- This part joins a blower's motor, its plastic volute and its three mounting posts, and cools the motor.
- Datum: the motor's axis.
- Motor: 56 mm across, 22 mm pilot, four M4 threads on a 40 mm circle. It turns at 11,000 rpm with up to 0.8 N m, and loses 150 W as heat. It has its own cooling fan.
- Volute, on the other side: a recess 146.6 mm across with an opening of 118, and four M4 inserts on a 130 mm circle, on the x and y axes. The impeller is 130 mm across, and its flat back turns 13.6 mm beyond the plate. At work the air in the volute is 3.5 kPa above the outside.
- Posts, on the motor's side: M5 studs 6 mm long, at (51, 36), (-51, 36) and (-31, -54).
- Air at 35 °C, with dust.
- 20 a year.

The volute is plastic and the motor gets hot, so the motor must not hang on the volute. Here the plate hangs on the posts, and carries motor and volute separately.

It is a 146 mm disc of 6.35 mm 6061-T6, laser-cut, with the 22 mm pilot hole reamed so that the impeller runs true. The posts' threads go right through, and their 6 mm studs end just short of the impeller's side.

For cooling, the motor's face lies metal on metal on the disc, and the impeller sweeps the other side. Twelve 8 mm vents on a 72 mm circle let air out of the volute along the motor. They begin 4 mm outside the motor's body, so none is covered. The air blows out, not in: of the volute's 3.5 kPa, its spin behind the impeller takes off at most ½ x 1.15 x 1152² x (0.065² - 0.036²) = 2.2 kPa at the vents. That costs the blower some of its air, which is about 5 K warmer than outside. I expect a little over 3 W/K in all, with the motor's own fan. With 150 W that is a rise of up to 50 K above this air, or 90 °C at the motor's face, which has to be measured.

The part in FreeCAD (millimetres):

```python
"""Motor plate. Carries the motor, metal on metal, from three posts, and is its heat sink: the impeller sweeps its other side, and air from the volute blows out through its vents and along the motor.

With the motor's own fan that is over 3 W/K, so that 150 W of loss leave the motor's face at up to 90 C on a 35 C day."""

import math
import FreeCAD as App
import Part
from FreeCAD import Vector

T63 = 6.35
CLEAR = {3: 3.4, 4: 4.5, 5: 5.5, 6: 6.6, 8: 9, 10: 11}  # clearance holes
FAN_MOTOR_PCD = 40
FAN_MOTOR_PILOT = 22
MOTOR_PLATE_D = 146
MOTOR_PLATE_PCD = 130
MOTOR_VENTS = (72, 12, 8)
MOUNTS = ((51, 36), (-51, 36), (-31, -54))


def polar(radius, angle, centre=(0, 0)):
    return centre[0] + radius * math.cos(math.radians(angle)), centre[1] + radius * math.sin(math.radians(angle))


def ring_of(pcd, count, start=0):
    return [polar(pcd / 2, start + 360 * k / count) for k in range(count)]


def holes(d, places):
    """Round holes through the plate."""
    return [Part.makeCylinder(d / 2, T63 + 2, Vector(x, y, -1)) for x, y in places]


FAN_MOTOR_SCREWS = ring_of(FAN_MOTOR_PCD, 4, 45)
MOTOR_PLATE_SCREWS = ring_of(MOTOR_PLATE_PCD, 4)

circle, count, vent = MOTOR_VENTS
plate = Part.makeCylinder(MOTOR_PLATE_D / 2, T63)
plate = plate.cut(
    holes(FAN_MOTOR_PILOT, [(0, 0)])
    + holes(CLEAR[4], FAN_MOTOR_SCREWS + MOTOR_PLATE_SCREWS)
    + holes(5, MOUNTS)
    + holes(vent, ring_of(circle, count))
)

result = plate
Part.show(result)
```
